A milled lid shell is open at its front and underside, and one piece should close both. Lengths run back from the lid's front face, heights up from its underside.

1. The shell's side walls are 165 mm apart inside. Its ceiling is 34 mm up.
2. A hot plate, 89 x 131 mm (the longer side across, corners of 4 mm radius) and up to 110 °C, moves up and down through the underside. Its centre is at 73 mm.
3. A rubber rim surrounds it on the underside. Its footprint is 102 x 142 mm outside, with corners of 9 mm radius, centred at 72.5 mm.
4. Two hooks, 3 mm thick, pass down at 8 mm: one 48.5 to 56 mm right of centre, one 47 to 54.5 mm left.
5. Hinge arms lie 56.5 to 75.5 mm either side. Their flat undersides run from 142 to 174 mm.
6. Between them is a fixed housing, 112 mm wide. Its corners reach out to 37.3 mm from the hinge axis, which is at 183.5 mm, 11.5 mm up.
7. Wiped with 70% ethanol and dilute bleach; 1,000 a year.
8. M3 screws hold it from below. The shell has tapped holes at 15 and 132 mm, 70 mm either side, and one more in the middle at 132 mm. Two longer screws pass through the hinge arms at 164 mm, 66 mm either side. All seats, the arms' undersides too, are 2.5 mm up.

Front and underside meet at a right angle, so a single sheet with one bend closes both and leaves no seam at the front edge. It is 2.5 mm aluminium 5052-H32, which bends to an inside radius of one thickness without cracking. Powder coating protects it from the cleaning agents.

The sheet is 164.6 mm wide, 0.2 mm clear of each side wall, and its front leg ends 0.2 mm under the ceiling.

- **Window.** At 94 x 135 mm it clears the hot plate by at least 2 mm, and leaves a land of 3.3 mm or more for the rim.
- **Hook slots.** They are 3.6 x 11.4 mm. They begin only 1.2 mm behind the bend, which would pull them out of shape, so they are milled after bending.
- **Rear opening.** The sheet stays 42 mm from the hinge axis there, nearly 5 mm outside the housing's corner. On both sides it runs on under the hinge arms.

Seven countersunk holes keep the screw heads flush for wiping.

The part in build123d (millimetres):

```python
"""Lid panel. The lid's front face is at x = -79 and its underside at z = 118.5; x runs back, and +y is left."""

from collections import namedtuple
from math import radians, tan
from build123d import *

RIGHT, LEFT = -1, 1
SIDES = (RIGHT, LEFT)
SHEET = 2.5
PITCH = {3: 0.5, 4: 0.7, 5: 0.8, 6: 1}
CLEAR = {3: 3.4, 4: 4.5}
REAR = 117.5
BLOCK_X = -6
KNUCKLE_Y = 66
HOOK_X = -71
HOOK_SLOT = (3.6, 11.4)
SLOT_Y = 51.5
LID_FRONT = -79
LID_Z = 118.5
CEILING = 152.5
CHEEK_Y = 82.5
PANEL_END = 94
OPENING = (63, 60)
LID_WINDOW = (94, 135, 5)
Bore = namedtuple("Bore", "at way d depth tap sink ream", defaults=(False, 0, False))
UP = (0, 0, 1)


def sunk(at, way, size, depth):
    """Clearance hole with the seat of an ISO 10642 head."""
    return Bore(at, way, CLEAR[size], depth, sink=2.24 * size)


LID_SCREWS = [(x, s * 70) for x in (-64, 53) for s in SIDES] + [(53, 0)]
LID_REAR_SCREW_X = 85
LID_PANEL_HOLES = [sunk((*p, LID_Z), UP, 3, 4) for p in LID_SCREWS + [(LID_REAR_SCREW_X, s * KNUCKLE_Y) for s in SIDES]]
CUT, BASE = Mode.SUBTRACT, (Align.CENTER, Align.CENTER, Align.MIN)


def both(half, middle=0):
    return middle - half, middle + half


def rect(u, v, r=0, mode=Mode.ADD):
    """A rectangle between limits, in the current sketch."""
    with Locations((sum(u) / 2, sum(v) / 2)):
        size = abs(u[1] - u[0]), abs(v[1] - v[0])
        RectangleRounded(*size, r, mode=mode) if r else Rectangle(*size, mode=mode)


def round_off(r, *corners):
    fillet([vertices().sort_by_distance((*c, 0))[0] for c in corners], r)


def rod(d, length, at=(0, 0, 0), way=UP, mode=Mode.ADD, draft=0):
    with Locations(Plane(at, z_dir=way)):
        Cone(d / 2, d / 2 - length * tan(radians(draft)), length, align=BASE, mode=mode) if draft else Cylinder(d / 2, length, align=BASE, mode=mode)


def drill(holes):
    for h in holes:
        rod(h.d, h.depth, h.at, h.way, CUT)
        if h.tap:
            rod(h.d - PITCH[h.d], h.depth + 1.6 * PITCH[h.d], h.at, h.way, CUT)
        if h.sink:
            rod(h.sink, (h.sink - h.d) / 2, h.at, h.way, CUT, draft=45)


def bent(plane, corner, legs, t, width):
    """Sheet bent once, inside radius t: its section on the plane, from the outer corner to both legs' ends."""
    inner = [c + t * (1 if e > c else -1) for c, e in zip(corner, legs)]
    with BuildSketch(plane) as section:
        rect((corner[0], legs[0]), (corner[1], inner[1]))
        rect((corner[0], inner[0]), (corner[1], legs[1]))
        round_off(2 * t, corner)
        round_off(t, inner)
    extrude(section.sketch, width / 2, both=True)


with BuildPart() as p:
    bent(Plane.XZ, (LID_FRONT, LID_Z), (PANEL_END, CEILING - 0.2), SHEET, 2 * CHEEK_Y - 0.4)
    with BuildSketch(Plane.XY.offset(LID_Z)):
        rect(both(LID_WINDOW[0] / 2, BLOCK_X), both(LID_WINDOW[1] / 2), LID_WINDOW[2])
        rect((OPENING[0], REAR), both(OPENING[1]), 6)
        rect((OPENING[0] - 1, REAR), both(44.5))
        for s in SIDES:
            rect(both(HOOK_SLOT[0] / 2, HOOK_X), both(HOOK_SLOT[1] / 2, s * SLOT_Y), 1.5)
    extrude(amount=SHEET, mode=CUT)
    drill(LID_PANEL_HOLES)

result = p.part
```
